On the covered version of our linear module the load can't reach the carriage directly, because a fixed cover is in the way. This part carries the load past it. Heights are from the bed, widths from the middle.

The carriage's steel block is 38 wide and 49 long, with its top at 27 and four M4 threads there on a 30 mm square, 5.5 deep. The cover's side skirts hang from ±27.8 to ±29, down to 27. Its underside is at 37 and its crown at 41. The rail below is 50 wide and reaches 19. Nothing fixed may be touched.

The customer's flat load plate has four M4 holes, 30 along by 67 across. It brings 200 N and up to 20 N m in any direction. A sensor flag needs a place as well, on either side. 600 a year.

The load must go down, under the skirt and up again outside. That is one constant section, milled from 6061-T6 flat bar, 48 mm long, and anodised black.

An 8 mm deck lies on the block, its top 2 mm under the cover. Its sides reach down past the block's head with 0.1 mm of play each. A trough passes under each skirt, 1 mm clear below it and 1 mm outside it, and the underside stays 0.5 mm above the rail. Wings 7 mm thick rise to 42, so a flat plate clears the crown by 1 mm.

The thinnest wall between wing and deck is the 5.4 mm cheek at the deck's edge. With 20 N m of roll a wing carries about 20 / 0.067 + 100 = 400 N, at 11.7 mm from the cheek's middle: 400 × 11.7 / (48 × 5.4² / 6) = 20 MPa, which is low for this alloy.

The M4 heads are sunk in the deck. Each wing has two M4 threads on top and two M2.5 underneath for the flag.

The model, in build123d:

```python
"""Saddle. Its deck lies on the block, a trough passes under each skirt of the cover, and the wings rise outside."""

import math
from build123d import *

LEAD_IN = 0.3
SIDES = (-1, 1)
PITCH = {2: 0.4, 2.5: 0.45, 3: 0.5, 4: 0.7}
CLEAR = {2: 2.4, 2.5: 2.9, 3: 3.4, 4: 4.5}
BLOCK_W = 38
BLOCK_TOP = 27
MOUNT_PITCH = 30
SADDLE_L, SADDLE_W, SADDLE_BOTTOM, WING_TOP, WING_T = 48, 74, 19.5, 42, 7
DECK_W, DECK_TOP, TROUGH_Z, SADDLE_PLAY = 49, 35, 26, 0.2
WING_Y, WING_TAP = (SADDLE_W - WING_T) / 2, 8  # two M4 in each wing for the load
SADDLE_BORE_D = 8
SADDLE_BORE_DEPTH = 4.3
WING_FLAG_PITCH, WING_FLAG_TAP = 12, 5  # two M2.5 under each wing for a sensor flag
MOUNTS = [(a * MOUNT_PITCH / 2, b * MOUNT_PITCH / 2) for a in SIDES for b in SIDES]
WING_HOLES = [(a * MOUNT_PITCH / 2, b * WING_Y) for a in SIDES for b in SIDES]
WING_FLAG_HOLES = [(a * WING_FLAG_PITCH / 2, b * WING_Y) for a in SIDES for b in SIDES]


def both_sides(half):
    """A closed outline from its right half."""
    return half + [(-y, z) for y, z in reversed(half)]


def on_top(z, spots):
    return [Location((x, y, z)) for x, y in spots]


def drill_depth(size, depth):
    """How deep the tap drill's full diameter goes under a thread of that depth."""
    return depth + 2.5 * PITCH[size]


def drilled(*steps):
    """A blind hole under z = 0 from steps of (diameter, depth), ending in the drill's point."""
    outline, top = [(0, 0)], 0
    for d, depth in steps:
        outline += [(d / 2, -top), (d / 2, -depth)]
        top = depth
    with BuildPart() as hole:
        with BuildSketch(Plane.XZ):
            Polygon(*outline, (0, -top - steps[-1][0] / 2 * math.tan(math.radians(20))), align=None)
        revolve(axis=Axis.Z)
    return hole.part


def tapped(size, depth):
    return drilled((size, depth), (size - PITCH[size], drill_depth(size, depth)))


seat, out, wing = (BLOCK_W + SADDLE_PLAY) / 2, SADDLE_W / 2, SADDLE_W / 2 - WING_T
half = [(seat, BLOCK_TOP), (seat, SADDLE_BOTTOM), (out, SADDLE_BOTTOM), (out, WING_TOP), (wing, WING_TOP), (wing, TROUGH_Z), (DECK_W / 2, TROUGH_Z), (DECK_W / 2, DECK_TOP)]
with BuildPart() as saddle:
    with BuildSketch(Plane.YZ):
        Polygon(*both_sides(half), align=None)
    extrude(amount=SADDLE_L / 2, both=True)
    chamfer(saddle.edges().filter_by(Axis.X).group_by(Axis.Z)[0], LEAD_IN)
    with Locations(*on_top(DECK_TOP, MOUNTS)):
        CounterBoreHole(CLEAR[4] / 2, SADDLE_BORE_D / 2, SADDLE_BORE_DEPTH)
    with Locations(*on_top(WING_TOP, WING_HOLES)):
        add(tapped(4, WING_TAP), mode=Mode.SUBTRACT)
    with Locations(*[Plane((x, y, SADDLE_BOTTOM), z_dir=(0, 0, -1)) for x, y in WING_FLAG_HOLES]):
        add(tapped(2.5, WING_FLAG_TAP), mode=Mode.SUBTRACT)

result = saddle.part
```
